A small display hangs on a folding arm with vertical pivots. At each pivot an upper link turns on a lower piece, and this part keeps the two in line.

- Lower piece: a reamed hole, 10 mm in diameter and 11 mm deep from its top face.
- On that face lies a friction washer, 2 mm thick.
- Upper link: a reamed hole, 10 mm in diameter and 9 mm deep from its underside.
- An M6 screw runs down the middle and squeezes the washer. None of its force may be lost to this part.
- The display's weight bends the worst pivot with about 3 N m.
- The link is turned by hand, a few times a day, and should not wobble noticeably.
- Indoors, without rust. 1,800 a year.

The screw should only squeeze and the sleeve should take the bending, so the sleeve reaches into both holes.

The room is 11 + 2 + 9 = 22 mm long. The sleeve is 21.5 mm, and the missing 0.5 mm makes sure that the screw's force goes through the washer.

It is turned from 42CrMo4 bar and zinc plated in a barrel, all over. The outside is turned to 9.94 mm; the zinc takes about 0.016 mm of the gap and leaves some 0.04 mm of play. The M6 screw passes a 6.4 mm bore.

With these diameters the section modulus is 80 mm³, so 3 N m gives 38 MPa. The tempered steel keeps a large reserve for knocks. Chamfers of 0.3 mm lead both ends into their holes.

The part in CadQuery (millimetres):

```python
"""Arm sleeve."""

import cadquery as cq

FRICTION_T = 2
ARM_SLEEVE = 10
SLEEVE_DOWN = 11
SLEEVE_UP = 9
SLEEVE_PLAY = 0.06  # as turned; its zinc takes 0.016 of this


def rod(d, length, edge=0.5, bore=0):
    body = cq.Workplane("XY").circle(d / 2).extrude(length).edges("%CIRCLE").chamfer(edge)
    return body.faces(">Z").workplane().hole(bore) if bore else body


sleeve = rod(ARM_SLEEVE - SLEEVE_PLAY, SLEEVE_DOWN + FRICTION_T + SLEEVE_UP - 0.5, 0.3, 6.4)

result = sleeve
```
